A ball screw runs in a pair of angular-contact bearings, and we need the nut that clamps their inner rings against the screw's shoulder and sets the preload.

The journal has an M10 × 1 thread. The inner ring is 10 mm in the bore and 13.1 mm outside; the nut must touch nothing else of the bearing. A fixed retainer with a 17 mm hole surrounds the nut for the first 2.1 mm from the bearing's face. A coupling begins 5.5 mm from that face. The nut turns with the screw at up to 1,200 rpm and sees 530 N at a motor stall. It is set once with an open spanner and secured with thread lock. Dry indoor air. 1,200 a year.

Only 5.5 mm is free between bearing and coupling, so the nut is 5 mm thick. That gives five turns of the 1 mm pitch thread.

The bearing side is a round nose, 12.5 mm across and 1.5 mm long. It presses on the 13.1 mm inner ring and stays off the outer one. The rest is a hexagon, 13 mm across flats. Its corners measure 15.0 mm, so it turns inside the 17 mm retainer with 1 mm to spare all round, and 2.9 mm of the flats stand clear for a thin spanner.

Hexagon bar in free-cutting steel suits this: the flats come with the stock, and the lathe makes nose, bore, thread and faces. A black finish is enough for dry air. Thread lock does the securing, so there is no room spent on a slot or a grub screw.

CAD program (CadQuery, mm):

```python
"""Lock nut. Preloads the bearing pair, and is set with thread lock."""

import math

import cadquery as cq

JOURNAL_D = 10
LOCK_NUT_FLATS, LOCK_NUT_T, LOCK_NUT_NOSE, LOCK_NUT_NOSE_D = 13, 5, 1.5, 12.5

nose = cq.Workplane("XY").circle(LOCK_NUT_NOSE_D / 2).extrude(LOCK_NUT_NOSE)
hexagon = (
    cq.Workplane("XY", origin=(0, 0, LOCK_NUT_NOSE))
    .polygon(6, LOCK_NUT_FLATS / math.cos(math.pi / 6))
    .extrude(LOCK_NUT_T - LOCK_NUT_NOSE)
)
nut = nose.union(hexagon).faces(">Z").workplane().hole(JOURNAL_D)

result = nut
```
